Each patrol robot carries a badge in the middle of its chest, on which its owner's name label of up to 60 × 25 mm is stuck. From the badge's centre there are 27 mm down to the slots of a loudspeaker grille and 23.7 mm up to a sensor's opening, and both must stay clear. The painted chest there falls back by about 8 mm over 33 mm of height and by 1 mm at 35 mm to either side. No hole may be made in the shell. The badge is wiped often and sometimes rubbed by sleeves, indoors, and 100 are used a year.

A label of 60 × 25 mm with a border of 4 to 5 mm leads to a plate of 70 × 33 mm with 3 mm corners. It leaves about 10 mm to the grille and 7 mm to the sensor's opening.

A flat plate would rock on the curved chest and leave a gap for dirt. So the back copies the chest, with 0.15 mm for glue, and the front runs parallel to it, 3 mm ahead of the paint. The plate is 2.85 mm thick from front to back all over and needs nothing but a bond, as the shell may not be drilled.

Resin printing gives this shape without a tool, and a face smooth enough for a label to stick to. The resin is coloured, so rubbing wears no paint off.

The part in FreeCAD (millimetres):

```python
"""Chest plate, in its place on the robot: z is the height above the floor, -Y is ahead, and the badge's centre is at x = 0, z = 1089."""

import math
import FreeCAD as App
import Part
from FreeCAD import Vector

BODY_ROWS = [
    (140, 270, 236, 229, 4.5, 48, 38),
    (200, 265, 230, 223, 4.5, 46, 36),
    (270, 257, 220, 213, 4.3, 42, 33),
    (350, 242, 206, 199, 4.0, 37, 29),
    (440, 219, 189, 182, 3.6, 31, 25),
    (530, 195, 172, 164, 3.3, 25, 21),
    (600, 178, 158, 151, 3.0, 20, 18),
    (655, 165, 147, 140, 2.8, 15, 16),
    (710, 154, 137, 130, 2.7, 0, 16),
    (772, 141, 126, 119, 2.6, 0, 16),
    (835, 130, 118, 112, 2.5, 0, 16),
    (870, 135, 119, 113, 2.5, 0, 16),
    (905, 155, 125, 118, 2.5, 0, 16),
    (945, 177, 133, 125, 2.5, 0, 16),
    (990, 189, 139, 130, 2.5, 0, 16),
    (1035, 188, 140, 131, 2.5, 0, 16),
    (1080, 182, 134, 127, 2.5, 0, 16),
    (1120, 175, 122, 118, 2.5, 0, 16),
    (1152, 167, 109, 107, 2.5, 0, 16),
    (1174, 155, 97, 96, 2.4, 0, 16),
    (1191, 135, 85, 85, 2.3, 0, 16),
    (1202, 110, 74, 74, 2.2, 0, 16),
    (1206, 86, 66, 66, 2.1, 0, 16),
    (1209, 68, 60, 60, 2, 0, 16),
    (1214, 58, 56, 56, 2, 0, 16),
    (1224, 55, 55, 55, 2, 0, 16),
    (1238, 55, 55, 55, 2, 0, 16),
    (1256, 55, 55, 55, 2, 0, 16),
]
BEARINGS_ROUND = (0, 1.5, 3.5, 6, 9.5, 14, 20, 27, 35, 43, 51, 60, 70, 80, 90)  # degrees from the front, closest at the groove
FORM_DRAFT = 3.5
GROOVE_ROOT = 12
BOND = 0.15  # glue line between the plate and the chest
BADGE, BADGE_Z = (70, 33, 3), 1089


def blended(rows):
    """The rows with one more between each two, on curves that never overshoot them."""
    steps = [math.dist(a[:4], b[:4]) for a, b in zip(rows, rows[1:])]
    rates = [[(v - u) / h for u, v in zip(a, b)] for a, b, h in zip(rows, rows[1:], steps)]
    inner = [[2 * p * q / (p + q) if p * q > 0 else 0 for p, q in zip(a, b)] for a, b in zip(rates, rates[1:])]
    first, last = [[2 * p - q if abs(q) < 2 * abs(p) else 0 for p, q in zip(rates[k], inner[k])] for k in (0, -1)]
    slopes = [first, *inner, last]
    out = [rows[0]]
    for k, h in enumerate(steps):
        out += [[(a + b) / 2 + h * (p - q) / 8 for a, b, p, q in zip(rows[k], rows[k + 1], slopes[k], slopes[k + 1])], rows[k + 1]]
    return out


def squircle(degrees, fullness):
    """The point of a unit rounded square at that bearing: across, and ahead."""
    s, c = math.sin(math.radians(degrees)), math.cos(math.radians(degrees))
    r = (abs(s) ** fullness + abs(c) ** fullness) ** (-1 / fullness)
    return r * s, r * c


def groove(x, depth, width):
    return depth * math.exp((GROOVE_ROOT - math.hypot(x, GROOVE_ROOT)) / width)


def body_skin():
    """Front of the robot's body, as a solid that runs on a little past the real shell's edges."""

    def point(bearing, z, half, front, back, fullness, depth, width):
        across, ahead = squircle(bearing, fullness)
        across = across if ahead > 0 else math.copysign(1, across)
        y = ahead * front
        x = across * (half - y * math.tan(math.radians(FORM_DRAFT)))
        return Vector(x, -y + groove(x, depth, width) * ahead, z)

    quarter = (*BEARINGS_ROUND, 101)
    bearings = [float(b) for b in (*(-b for b in quarter[:0:-1]), *quarter)]
    wires = []
    for row in blended(BODY_ROWS):
        points = [point(b, *row) for b in bearings]
        curve = Part.BSplineCurve()
        curve.interpolate(Points=points, Parameters=bearings)
        wires.append(Part.Wire([curve.toShape(), Part.makeLine(points[-1], points[0])]))
    return Part.makeLoft(wires, True, False, False, 8)


width, height, corner = BADGE
plate = Part.makeBox(width, 100, height, Vector(-width / 2, -200, BADGE_Z - height / 2))
plate = plate.makeFillet(corner, [e for e in plate.Edges if e.BoundBox.YLength > 99])

body = body_skin()
plate = plate.common(body.translated(Vector(0, -3, 0)))
plate = plate.cut(body.translated(Vector(0, -BOND, 0)))

result = plate
Part.show(result)
```
